- Carries a magnet strip, 8×117×2, behind a drawing panel to wipe it; moved by a knob at one end.
- Datum: knob's axis; Y up, Z from the board's face to its back.
- Panel's back at Z6; picture from Y27 to Y139, border beyond. The strip, centred on Y83, stays within 1 mm and never rubs the picture unless it is leant on.
- Runners behind at Z10.1; floor Z13.2.
- A fixed bar, Y7 to 18.6, with screw heads to Z10, blocks the way; the floor is open behind it.
- Track: lower wall Y−4.2; ends 216.2 apart above Y2.3, 205 below. Travel 191, 60 N at the stops.
- Rails 1 thick, 4.8 apart, end at Z9.
- Knob: keys 2×1.4 at X±4.5, 2.5 long; screw 2.2 from behind, head 4.2. Pull 90 N.
- 200,000 a year, from straight-opening tools.

The bar forces the shape: foot and arm lie in front of the floor, and a 1.5 mm tab joins them behind the bar. At the tightest place about 1 mm is left to the screw heads. All of it is one ABS injection moulding, stepped so that it pulls straight.

The arm is 12 mm wide and 125 long, with a channel for the strip. Its walls stand 0.1 mm above the magnet, and the web behind is 1.4 mm. A dome 0.2 mm high near each end touches only the panel's border, so the strip stays 0.3 to 0.7 mm behind the picture while nobody leans on it.

The foot is 13.5 mm wide and 2.8 thick, with slots for the keys and a flat seat for the screw. With 90 N on the knob it spans 5.8 mm between the rails' centres, at under 20 MPa. A cross-bar 25.2 mm wide meets the ends of the track: 216.2 less 25.2 gives the 191 mm of travel.

The part in FreeCAD (millimetres):

```python
"""Slider."""

import math
import FreeCAD as App
import Part
from FreeCAD import Vector

wall = 1.8
slope = 1
rib_slope = 0.6
ledge = 6                                                    # floor of the bezel's recess, on which the screen lies
tray_back = 15
tray_floor = tray_back - wall
tray_bottom = -61
track_w = 220
track_top = -73.5
track_step = -79.5
track_bottom = -86
stroke = 191
tab_w = 15
knob_y = -80
small_head_d = 4.2
small_clear_d = 2.4
screen_y = 3
runner_top = 10.1
plate_t, tab_t, cross_t, foot_w, foot_gap, float_gap = 2, 1.5, 3, 13.5, 0.5, 0.2
foot_front, foot_back, screw_seat = 9.2, 12, 11
arm_w, arm_l, arm_gap, skid_h, skid_r = 12, 125, 0.4, 0.2, 3
strip_w, strip_l, strip_t, strip_sunk, glue_gap = 8, 117, 2, 0.1, 0.15
key_x, key_l, key_t, key_lead = 4.5, 2, 1.4, 0.4
slider_back, arm_front, arm_back, strip_y = tray_floor - float_gap, ledge + arm_gap, runner_top - float_gap, screen_y - knob_y


def lean(height, angle=slope):
    return height * math.tan(math.radians(angle))


def band(width, y0, y1):
    """A rectangle across the middle line."""
    return 0, (y0 + y1) / 2, width, y1 - y0


def block(outline, z0, z1, dx, dy):
    """A block with the outline (x, y, width, height) at z0, each side of which comes in by dx or dy toward z1."""
    x, y, width, height = outline
    w, h = width / 2, height / 2
    part = Part.makeWedge(-w, 0, -h, -h + dy, -w + dx, w, abs(z1 - z0), h, h - dy, w - dx)
    part.rotate(Vector(0, 0, 0), Vector(1, 0, 0), 90 if z1 > z0 else -90)
    part.translate(Vector(x, y, z0))
    return part


def prism(outline, z0, z1, angle=slope):
    """A drafted extrusion: it has the outline at z0, and narrows toward z1."""
    inset = lean(abs(z1 - z0), angle)
    return block(outline, z0, z1, inset, inset)


def rounded(x, y, width, height, r, z0, z1, grow=0):
    """A drafted extrusion of a rectangle with round corners."""
    width, height, r = width + 2 * grow, height + 2 * grow, r + grow
    inset = lean(abs(z1 - z0))
    low_r, high_r = (r, r - inset) if z1 > z0 else (r - inset, r)
    part = block((x, y, width, height - 2 * r), z0, z1, inset, 0)
    pieces = [block((x, y, width - 2 * r, height), z0, z1, 0, inset)]
    for i, (sx, sy) in enumerate(((1, 1), (-1, 1), (-1, -1), (1, -1))):
        centre = Vector(x + sx * (width / 2 - r), y + sy * (height / 2 - r), min(z0, z1))
        corner = Part.makeCone(low_r, high_r, abs(z1 - z0), centre, Vector(0, 0, 1), 90)
        corner.rotate(centre, Vector(0, 0, 1), 90 * i)
        pieces.append(corner)
    return part.multiFuse(pieces).removeSplitter()


cross_y, arm_root = track_step + wall + foot_gap - knob_y, strip_y - arm_l / 2


def key_outline(side, grow=0):
    return side * key_x, 0, key_l + 2 * grow, key_t + 2 * grow


def slider_core():
    """What is set forward from the slider's back: the arm, to lie on the runners, and the foot with the flat seat of its screw."""
    head_r, seat_h = small_head_d / 2 + float_gap, foot_back - screw_seat
    return [prism(band(2 * arm_w, arm_root + plate_t, 2 * arm_l), slider_back, arm_back, 3),
            prism(band(foot_w + 2 * wall, -foot_w, cross_y), slider_back, foot_back, 3),
            Part.makeCone(head_r - lean(seat_h), head_r, seat_h, Vector(0, 0, screw_seat))]


low, high, plate_front = track_top + foot_gap - knob_y, tray_bottom - foot_gap - knob_y, slider_back - plate_t
half = knob_y - (track_bottom + wall + foot_gap)

slider = prism(band(foot_w, -half, half), slider_back, foot_front)
cross_w = track_w - 2 * wall - stroke - 2 * lean(slider_back - ledge)    # the cross bar meets the ends of the track
slider = slider.fuse(prism(band(cross_w, cross_y, low - foot_gap), slider_back, slider_back - cross_t))
for y0, y1 in ((half, low + wall), (high - wall, arm_root + plate_t)):
    slider = slider.fuse(prism(band(foot_w, y0, y1), slider_back, plate_front))
slider = slider.fuse(prism(band(tab_w, low, high), slider_back, slider_back + tab_t))     # the tab, which steps round the bar
arm = rounded(0, strip_y, arm_w, arm_l, 2, slider_back, arm_front)
front = min(arm.Faces, key=lambda face: face.CenterOfMass.z)
slider = slider.fuse(arm.makeFillet(1, front.Edges))

# domes that keep the arm off the drawing area; they run under the screen's border
below = Part.makeBox(arm_w, 4 * arm_l, arm_front, Vector(-arm_w / 2, -2 * arm_l, 0))
for side in (-1, 1):
    centre = Vector(0, strip_y + side * (arm_l / 2 - 2.4), arm_front - skid_h + skid_r)
    slider = slider.fuse(Part.makeSphere(skid_r, centre).common(below))
slider = slider.removeSplitter()

for core in slider_core():
    slider = slider.cut(core)
slider = slider.cut(rounded(0, strip_y, strip_w, strip_l, 1, arm_front, arm_front + strip_sunk + strip_t, glue_gap))
for side in (-1, 1):                                 # slots for the knob's keys, with a lead-in
    slider = slider.cut(prism(key_outline(side, 0.05), foot_front, foot_back, rib_slope))
    slider = slider.cut(prism(key_outline(side, key_lead), foot_front, foot_front + key_lead, 45))
slider = slider.cut(Part.makeCylinder(small_clear_d / 2, tray_back))

result = slider.removeSplitter()
Part.show(result)
```
